A motor-driven cable drum turns between the two side plates of a reel, and hands and loose leads must stay out of it. Positions are from the drum's axis: y to the rear, z up, in mm.

- Drum: discs 212 across, faces within 66 of the reel's middle.
- Side plates: inner faces 106 each side of the middle, with holes for M4 screws at (-70, 99) and (-38, 99). Their upper rear edge slopes down to the rear and passes 85 from the drum's axis.
- A motor, 42 across, lies parallel to the drum behind it, at (130, -42). To adjust its belt it slides up to 2 toward the drum.
- A rear cross bar has its top at z -73, from y 132 to 152, and takes M5 screws 60 each side of the middle. A second bar, equally high, lies in front of it, from y 84 to 104.
- The motor's two leads pass between the guard and the left plate, and take up to 7 beside that plate.
- Cover the drum from its top round the back to the bar.
- The operator must see how the cable lies.
- Rain and rough handling.
- Quantity: 150 a year.

The tight place is between drum and motor. Their axes are 137 apart, so 137 - 106 - 21 leaves 10 mm. A 2 mm sheet rolled to an inner radius of 110 passes there with 4 mm on each side, or 2 beside a motor that is slid fully in. A moulded or printed guard would need more wall and lose that clearance.

So it is 5052 sheet, laser-cut and bent, then painted. This alloy bends without cracking and stands rain. The sheet runs flat over the top, follows the drum for 120 degrees, then slants down to a foot on the rear bar. The curve also stiffens it.

Two tabs, 46 wide and 22 deep, bend down against the side plates for the M4 screws. The foot's holes are 6.6 for M5 screws, which takes up the error of a long rolled part. An opening of 74 x 68 in the flat top shows the cable's layers. Left open, it would let fingers reach the turning winding: ISO 13857 asks for 850 mm behind an opening of that size, and the drum turns right under the sheet. So a pane of 3 mm clear polycarbonate, 102 x 86, lies over the opening. It is held by four M3 screws with lock nuts, in 3.4 holes 44 to each side of the opening's middle and 30 in front of and behind it. The screws' heads lie below, so that the cable can't catch on a nut.

Hands can also reach the discs from the sides. The plates' sloping edge passes 85 from the axis and the curved sheet's inner face lies at 110, so up to 25 mm stands open between them. The plates' designer is asked to cut both plates higher there, with that edge 115 from the axis, which is 3 beyond the sheet's outer face. Until the plates have that edge, the gap stays open to hands. The curved part and its foot reach 98 each side of the middle. That leaves a slot of 8 mm beside each plate, 1 more than the leads take, with the discs 32 mm further in. ISO 13857 asks for 20 mm behind a slot of 8. A sheet that ended at 96 would leave a slot of 10, which needs 80.

The part in build123d (millimetres):

```python
"""Drum guard. Its origin is the middle of the flat top's upper face, 44 in front of the drum's axis and 112 above it."""

import math
from build123d import *

X = Vector(1, 0, 0)
Z = Vector(0, 0, 1)
CUT = Mode.SUBTRACT
CLEAR = {1.6: 1.8, 2: 2.4, 2.5: 2.9, 3: 3.4, 4: 4.5, 5: 5.5, 6: 6.6, 8: 9}
REEL_X = 106
CASTOR_H = 70
BAR = 20
BARS_Y = (8, 56, 276, 324)
PANEL_T = 2
GUARD_AT, GUARD_L, GUARD_WINDOW, GUARD_TAB, GUARD_TAB_Y, GUARD_BOLT = (138, 275), 86, (74, 68), (46, 22), -10, (16, -13)
HOOD_X = 98  # leaves a slot of 8 beside each plate, for the motor's leads but not for fingers
HOOD_WRAP = 120
HOOD_BOLT_X = 60
PANE_BOLT = (44, 30)  # M3 screws of the clear pane that lies over the window
DRUM_AT = (182, 163)


def polar(r, angle, centre=(0, 0)):
    return centre[0] + r * math.cos(math.radians(angle)), centre[1] + r * math.sin(math.radians(angle))


GUARD_BOLTS = [(GUARD_AT[0] + GUARD_TAB_Y + s * GUARD_BOLT[0], GUARD_AT[1] + GUARD_BOLT[1]) for s in (-1, 1)]
HOOD_R, HOOD_FOOT = GUARD_AT[1] - DRUM_AT[1] - PANEL_T, (BARS_Y[-1] + BAR / 2, CASTOR_H + BAR)  # inner radius; the end of its foot
HOOD_SLANT = (polar(HOOD_R + 2 * PANEL_T, 90 - HOOD_WRAP, DRUM_AT)[1] - HOOD_FOOT[1] - 2 * PANEL_T) / math.sin(math.radians(HOOD_WRAP))
HOOD_KNEE = polar(HOOD_SLANT, -HOOD_WRAP, polar(HOOD_R + 2 * PANEL_T, 90 - HOOD_WRAP, DRUM_AT))


def front(y):
    """The plane across y with x to the right and z up; its normal points to the front, -y."""
    return Plane.XZ.offset(-y)


def profile(*points):
    """A flat outline. A third number rounds that corner."""
    face = Face(Wire.make_polygon([p[:2] for p in points]))
    for p in points:
        if len(p) > 2:
            face = face.fillet_2d(p[2], [face.vertices().sort_by_distance(p[:2])[0]])
    return face if face.normal_at().Z > 0 else -face


def holes(points, way, d, depth, lead=0, counterbore=None, point=False):
    """Holes that enter at the points and run along way; a tapped hole is drawn at its major diameter."""
    mouth = [(counterbore[0] / 2, 0), (counterbore[0] / 2, counterbore[1]), (d / 2, counterbore[1])] if counterbore else [(d / 2 + lead, 0), (d / 2, lead)] if lead else [(d / 2, 0)]
    drill = Solid.revolve(Face(Wire.make_polygon([(r, 0, z) for r, z in [(0, 0), *mouth, (d / 2, depth), (0, depth + 0.3 * d * point)]])), 360, Axis.Z)
    with Locations(*[Plane(Vector(p), z_dir=way) for p in points]):
        add(drill, mode=CUT)


def channel(half, deep):
    """The section of a sheet with both ends bent down; its outer face lies on the origin."""
    t, a = PANEL_T, half
    return profile((-a, -deep), (-a + t, -deep), (-a + t, -t, t), (a - t, -t, t), (a - t, -deep), (a, -deep), (a, 0, 2 * t), (-a, 0, 2 * t))


end = 90 - HOOD_WRAP
with BuildPart() as guard:
    with BuildSketch(Plane.YZ.shift_origin((0, -GUARD_AT[0], -GUARD_AT[1]))):  # the hood passes between drum and motor, and stands on the rear bars
        with BuildLine():
            for k in (0, PANEL_T):
                roll = CenterArc(DRUM_AT, HOOD_R + k, end, HOOD_WRAP)
                knee = CenterArc(HOOD_KNEE, 2 * PANEL_T - k, end + 180, HOOD_WRAP)
                Line((GUARD_AT[0], DRUM_AT[1] + HOOD_R + k), roll @ 1)
                Line(roll @ 0, knee @ 0)
                Line(knee @ 1, (HOOD_FOOT[0], HOOD_FOOT[1] + k))
            Line(GUARD_AT, (GUARD_AT[0], GUARD_AT[1] - PANEL_T))
            Line(HOOD_FOOT, (HOOD_FOOT[0], HOOD_FOOT[1] + PANEL_T))
        make_face()
    extrude(amount=HOOD_X, both=True)
    holes([(s * HOOD_BOLT_X, BARS_Y[-1] - GUARD_AT[0], HOOD_FOOT[1] - GUARD_AT[1]) for s in (-1, 1)], Z, CLEAR[6], PANEL_T)
    with BuildSketch():
        RectangleRounded(2 * (REEL_X - 2 * PANEL_T - 1), GUARD_L, 5)
    extrude(amount=-PANEL_T)
    extrude(front(GUARD_TAB_Y) * channel(REEL_X, GUARD_TAB[1]), GUARD_TAB[0] / 2, both=True)
    with BuildSketch():
        RectangleRounded(*GUARD_WINDOW, 6)
    extrude(amount=-PANEL_T, mode=CUT)
    holes([(s * PANE_BOLT[0], e * PANE_BOLT[1], 0) for s in (-1, 1) for e in (-1, 1)], -Z, CLEAR[3], PANEL_T)
    holes([(-REEL_X, y - GUARD_AT[0], GUARD_BOLT[1]) for y, _ in GUARD_BOLTS], X, CLEAR[4], 2 * REEL_X)

result = guard.part
```
